Needed: a part that keeps a soft rubber cuff tight on a rigid tube, inside the valve of a pool cleaner.

- The tube is 24 mm outside, with low barbs. The cuff, about 35 Shore A, is 2.5 mm thick over it.
- Datum: a shoulder on the cuff, 31 mm across. From there a groove 29 mm across runs 4 mm toward the cuff's end, then ramps up to 29.5 mm at 6 mm.
- The joint must stay tight at 0.3 bar of suction.
- The owner fits and removes the part over the cuff's end by hand, with wet fingers and no tools.
- A cartridge with a bore of 39.5 mm slides over the joint afterwards, and must pass freely.
- Chlorinated water.
- 30,000 a year.

Wet fingers need something to push on, and the cuff needs an even squeeze. A closed ring does both, with no screw or clip to lose. It is injection moulded in polypropylene.

The bore is 28.4 mm, so it presses the rubber 0.3 mm all round against the tube. Only a 1 mm land in the middle is that tight. From it the bore opens by 0.5 mm a side toward both ends, so the ring rides on over the cuff's low ramp and off again.

The ring is 5 mm wide and 32.4 mm outside. At the shoulder end a flange, 1.8 mm thick, grows to 37.5 mm. Two thumbs behind it push the ring off toward the cuff's end. It still leaves 1 mm a side in the 39.5 mm cartridge. The two mould plates part at the flange's face on the shoulder end; if they parted level with the land, the flange would be locked in. A core pin from each plate meets the other on the land, so both ramps draw freely.

CAD program (CadQuery, mm):

```python
"""Retaining ring."""

import cadquery as cq

LEAD = 0.5  # lead-in chamfers
GROOVE_D = 29
RING_D = 32.4
RING_W = 5
RING_LAND = 1
RING_SQUEEZE = 0.3
RING_GRIP_D = 37.5
RING_GRIP_T = 1.8

inner, outer, grip, land = GROOVE_D / 2 - RING_SQUEEZE, RING_D / 2, RING_GRIP_D / 2, (RING_W - RING_LAND) / 2

# A narrow land between two ramps presses the cuff, and two thumbs push on the flange
ring = (
    cq.Workplane("XZ")
    .polyline([
        (inner + LEAD, 0), (grip, 0), (grip, RING_GRIP_T), (outer, RING_GRIP_T), (outer - 0.1, RING_W),
        (inner + LEAD, RING_W), (inner, RING_W - land), (inner, land),
    ])
    .close()
    .revolve(360, (0, 0), (0, 1))
)

# Round the flange's upper rim, its root and the outer top edge
ring = (
    ring.edges("%CIRCLE")
    .filter(lambda e: e.radius() > outer - 0.2 and e.Center().z > RING_GRIP_T / 2)
    .fillet(LEAD)
)

result = ring
```
